A flooded thruster motor needs a shaft that joins its rotor to two water-lubricated plastic bushes. Measured from the rotor's outer end, the rotor's 4.00 mm bore runs to 8.1 mm; the bushes, bored 4.03 mm, lie from 8.3 to 14.3 mm and from 27.8 to 33.8 mm. Behind the second bush come a 1 mm thrust washer and a DIN 6799 clip of size 3.2, 0.6 mm thick. The propeller sits on the rotor itself, so the shaft passes no drive torque, but when thrust reverses it must hold 21 N along its axis at 4,800 rpm. Sand and salt water reach every surface. 6,000 a year are required.

Sea water at every surface rules out plain steel; 316 resists it and runs well in plastic bushes. The shaft is cut from bar, turned at its ends and groove, ground on its running length and passivated.

One diameter of 3.98 mm serves both bushes, with 0.05 mm of clearance for the water film. The last 7 mm are knurled to 4.08 mm and pressed into the rotor's bore, so no screw or key is needed. The shaft enters from the rotor's bush side, and the knurl's tapered end leads it in.

The clip's groove is 3.2 mm across and 0.65 mm wide. It sits so that rotor and washer together have about 0.3 mm of end play. Its core has 8 mm², so 21 N makes under 3 MPa: stiffness and the bushes set the diameter, not strength. Chamfers of 0.3 mm at the clip end protect the bushes during assembly. The whole shaft is 37.5 mm long.

The part in build123d (millimetres):

```python
"""Shaft, upright along z: the rotor's outer end is at z = 19, and the brief's distances run down from there to the clip end."""

from build123d import *

ROTOR_Z = (-4, 10.9, 14.4, 19)
SHAFT_D, SHAFT_END, CLIP_Z = 3.98, -18.5, -16.5
CLIP_T = 0.6
ROTOR_BORE, KNURL, SHAFT_SEAT = 4, 0.08, 12  # knurled seats stand so much over their bores


def outline(*runs, on=Plane.XZ):
    """A closed sketch through points. A list of three points is an arc, a longer one a smooth curve."""
    runs = [[on.from_local_coords(p) for p in (r if isinstance(r, list) else [r])] for r in runs]
    edges = []
    for run, after in zip(runs, runs[1:] + runs[:1]):
        if len(run) > 2:
            edges.append(Edge.make_three_point_arc(*run) if len(run) == 3 else Edge.make_spline(run))
        if (after[0] - run[-1]).length > 1e-6:
            edges.append(Edge.make_line(run[-1], after[0]))
    return Face(Wire(edges))


r, seat, top = SHAFT_D / 2, (ROTOR_BORE + KNURL) / 2, ROTOR_Z[3]
with BuildPart() as shaft:  # the groove takes a DIN 6799 3.2 clip; the rotor's seat is knurled
    revolve(outline((0, SHAFT_END), (r - 0.3, SHAFT_END), (r, SHAFT_END + 0.3), (r, CLIP_Z - 0.05), (1.6, CLIP_Z - 0.05), (1.6, CLIP_Z + CLIP_T), (r, CLIP_Z + CLIP_T), (r, SHAFT_SEAT), (seat, SHAFT_SEAT), (seat, top - 0.6), (r - 0.3, top), (0, top)), Axis.Z)

result = shaft.part
```
